- Stands across a sprung wheel arm: one end takes the spring, the other limits the arm's swing.
- Datum: the arm's inner face; outward is positive.
- Arm: 6 mm thick, with a reamed 6 mm hole.
- Inner frame plate from −4.2 to −1.2 mm, with a curved slot 6.4 mm wide whose ends stop a 5.8 mm pin.
- Outer frame plate from 55.8 to 58.8 mm, with a slot of the same width, which must not be touched.
- Spring: 1.8 mm wire; its closed eye, 6.4 mm inside, sits at 49.8 mm and has to be slipped on from the outer end.
- Spring pull up to 69 N; stop load up to 250 N.
- Damp grit, no upkeep. 1,600 a year.

The spring pulls 43.8 mm out from the arm's outer face, so bending sets the size: 69 × 43.8 = 3,020 N·mm. The weakest place is the 6 mm seat at the mouth of the arm's hole, where it makes about 140 MPa. Stainless 303 bears that, resists damp grit and turns well.

The seat is 6.04 mm for a press fit, and an 8 mm body forms the shoulder that sets its depth. The stop end is 5.8 mm thick and 4 mm long. It overhangs so little that 250 N hardly bends it.

Near the outer end the body steps down to 6 mm, so the 6.4 mm eye slides over it and drops into a groove 5 mm across and 2 mm wide. The spring's pull then keeps it there without a clip. The last 4 mm is 5 mm thick and runs free in the outer slot.

The model, in FreeCAD:

```python
"""Spring pin. Pressed into the swing arm; its short end is the arm's stop in the inner plate's curved slot."""

import FreeCAD as App
import Part
from FreeCAD import Vector

PRESS = 0.04
PLATE_T, INNER_PLATE_Y, OUTER_PLATE_Y = 3, 145, 205
ARM_T = 6
ARM_Y = INNER_PLATE_Y + 4.2
BUSH = (6, 8, 4, 12, 1)  # bore, outside, length, flange, flange thickness
PIN_D, PIN_BODY, HOOK_D, HOOK_WIDE, SPRING_Y = 6, 8, 5, 2, OUTER_PLATE_Y - 6
STOP_D = 5.8
HOOK_LAND, PIN_NECK = 6, 15  # the lands beside a groove, over which a spring's eye slides, and the length of the pin's slim end


def hook_groove(z):
    """The corners of the groove for a spring's hook."""
    return [(d / 2, z + side * HOOK_WIDE / 2) for d, side in ((HOOK_LAND, -1), (HOOK_D, -1), (HOOK_D, 1), (HOOK_LAND, 1))]


seat, r, land, end, stop = (PIN_D + PRESS) / 2, PIN_BODY / 2, HOOK_LAND / 2, OUTER_PLATE_Y + PLATE_T - ARM_Y, -BUSH[2]
corners = [(0, stop), (STOP_D / 2 - 0.4, stop), (STOP_D / 2, stop + 0.4), (STOP_D / 2, 0), (seat, 0.5), (seat, ARM_T), (r, ARM_T),
           (r, end - PIN_NECK), (land, end - PIN_NECK), *hook_groove(SPRING_Y - ARM_Y), (land, end - PLATE_T - 1),
           (HOOK_D / 2, end - PLATE_T - 1), (HOOK_D / 2, end - 0.5), (HOOK_D / 2 - 0.5, end), (0, end)]
profile = Part.makePolygon([Vector(x, 0, z) for x, z in corners + corners[:1]])
pin = Part.Face(profile).revolve(Vector(0, 0, 0), Vector(0, 0, 1), 360)

result = pin
Part.show(result)
```
